Design the support that carries a vacuum pump's motor capacitor, a plain 110 g can 40 mm in diameter and 76 mm long, in front of a die-cast cylinder head; 10,000 are needed a year. From an M5 head screw's axis at the flange's top, the can lies level along the head's front, its axis 31 mm forward and 2 mm down, its ends 34 mm left and 42 mm right (solder tags), while the flange ends 6 mm forward, the head's wall stands 6.1 mm behind, and a port boss from 21 mm right reaches 6.5 mm forward. The can is lowered in after the screw is tightened, then two cable ties, 3.6 x 1.2 mm, go round can and support 21 mm left and 25 mm right; the screw also seals the head, at an estimated 80 °C, and has 10.5 mm of thread engaged without the support.

One head screw must carry the can without loosening the head joint. I chose 1.5 mm stainless 304, stamped and polished: a plastic tab would creep under the screw at 80 °C, and paint could settle there. The sheet leaves 9 mm of thread engaged.

The cradle is a half circle of 20 mm inside radius, open above for the can. Its rear edge stands upright, so one right-angle bend joins it to the tab. At 72 mm long it ends 4 mm short of the tag end. Behind it, 3.5 mm to the flange and 3 mm to the port boss let the ties pass.

The tab is 34 mm wide, to fit between the ties. Its straight back edge sits 0.6 mm from the head's wall, which stops the bracket turning on its single screw after about 2°. Can and bracket weigh about 1.7 N, 25 mm beyond the flange: 1.7 x 25 / (34 x 1.5²/6) = 3.3 MPa, before vibration.

The model, in build123d:

```python
"""Capacitor bracket. A half-round cradle with one tab; the origin is under the head screw that holds it."""

from build123d import *

CYLINDER_X = 77
SCREW_X = 32
CAP_D = 40
CAP_X = 11
CRADLE_L, CRADLE_DROP = 72, 2
SHEET, TAB_W, TAB_BACK, TAB_REACH = 1.5, 34, 5.5, 9.5  # the ties pass beside the tab, between cradle and head
TAB_X = CYLINDER_X - SCREW_X
CUT = Mode.SUBTRACT

middle = (-(TAB_REACH + SHEET + CAP_D / 2), -CRADLE_DROP)
with BuildPart() as bracket:
    with BuildSketch() as tab:
        with Locations((0, TAB_BACK)):
            Rectangle(TAB_W, TAB_BACK + TAB_REACH - SHEET, align=(Align.CENTER, Align.MAX))
        fillet(tab.vertices().group_by(Axis.Y)[-1], 2)
        Circle(2.75, mode=CUT)
    extrude(amount=SHEET)
    revolve(bracket.faces().sort_by(Axis.Y)[0], Axis((0, SHEET - TAB_REACH, -SHEET), (1, 0, 0)), 90)
    extrude(bracket.faces().sort_by(Axis.Z)[0], amount=CRADLE_DROP - SHEET)
    with BuildSketch(Plane.YZ.offset(CAP_X - TAB_X)):
        with Locations(middle):
            Circle(CAP_D / 2 + SHEET)
            Circle(CAP_D / 2, mode=CUT)
            Rectangle(2 * CAP_D, CAP_D, align=(Align.CENTER, Align.MIN), mode=CUT)
    extrude(amount=CRADLE_L)

result = bracket.part
```
